- Leads cross an open slot in a robot's body here, out of sight and safe from sharp plate edges.
- Between: a lower plate 4.76 thick and an upper one 6.35 thick, 62.65 mm apart, each with a 23.2 mm hole on the duct's axis.
- Inside: up to six leads of 2 to 4 mm, or two of 6 mm. Their plugs, up to 16 x 9 mm, must pass.
- View: a laser scanner looks through the slot. A 19 mm post, 89 mm from it, stands before the duct, whose axis is 116 mm away and 2.4 mm to one side of the line from the scanner through the post's axis. The duct should add next to nothing to what the post hides.
- A cover round its foot leaves a 25.7 mm hole.
- No load; splashes and wiping. 3,000 a year.

A 16 x 9 plug measures 18.4 mm across its corners, so the bore is 20. The post throws a shadow 19 x 116 / 89 = 25 mm wide at the duct, and that sets the outside at 25. The duct stands 2.4 mm off the middle of that shadow, so it shows by as much on one side and adds about 1.2° to the 12.3° that the post hides. That is a tenth more, not next to nothing. A thinner tube could not cure that: it would have to be 20 mm outside, which is the bore. The duct's holes in both plates and in the cover must move 2.4 mm sideways, to the middle of the shadow; the duct then spans 12.4° and adds only about 0.1°.

I saw black acetal tube to length and turn a 23 mm spigot on each end. Acetal is smooth to the leads, insulates, and needs no paint. The spigots are 7.5 long, more than either plate is thick, so they line both holes completely and no lead touches metal. Chamfers at both mouths ease the plugs through.

Nothing fastens it. Between its shoulders it is 62.45 long, 0.2 less than the gap, so the two plates shut it in without squeezing it.

The model, in CadQuery:

```python
"""Cable duct. Takes leads across the slot, and passes their plugs; its spigots line the holes in both decks."""

import cadquery as cq

HEAVY_PLATE = 6.35
LEAD_IN = 0.5
SPIGOT_PLAY = 0.2
DECK_TOP = 195
UPPER_TOP = 264
UPPER_Z = UPPER_TOP - HEAVY_PLATE
DUCT_D = 25
DUCT_BORE = 20
DUCT_SPIGOT = 23
DUCT_SPIGOT_L = 7.5


def spigoted_end(d, spigot, reach, bore):
    """Half the wall's outline at one end, as (r, z) corners from the bore out to the round; z is outward from the shoulder."""
    return [
        (bore / 2, reach - LEAD_IN),
        (bore / 2 + LEAD_IN, reach),
        (spigot / 2 - LEAD_IN, reach),
        (spigot / 2, reach - LEAD_IN),
        (spigot / 2, 0),
        (d / 2 - LEAD_IN, 0),
        (d / 2, -LEAD_IN),
    ]


DUCT_L = UPPER_Z - DECK_TOP - SPIGOT_PLAY

end = spigoted_end(DUCT_D, DUCT_SPIGOT, DUCT_SPIGOT_L, DUCT_BORE)

duct = (
    cq.Workplane("XZ")
    .polyline([(r, -z) for r, z in end] + [(r, DUCT_L + z) for r, z in reversed(end)])
    .close()
    .revolve(360, (0, 0, 0), (0, 1, 0))
)

result = duct
```
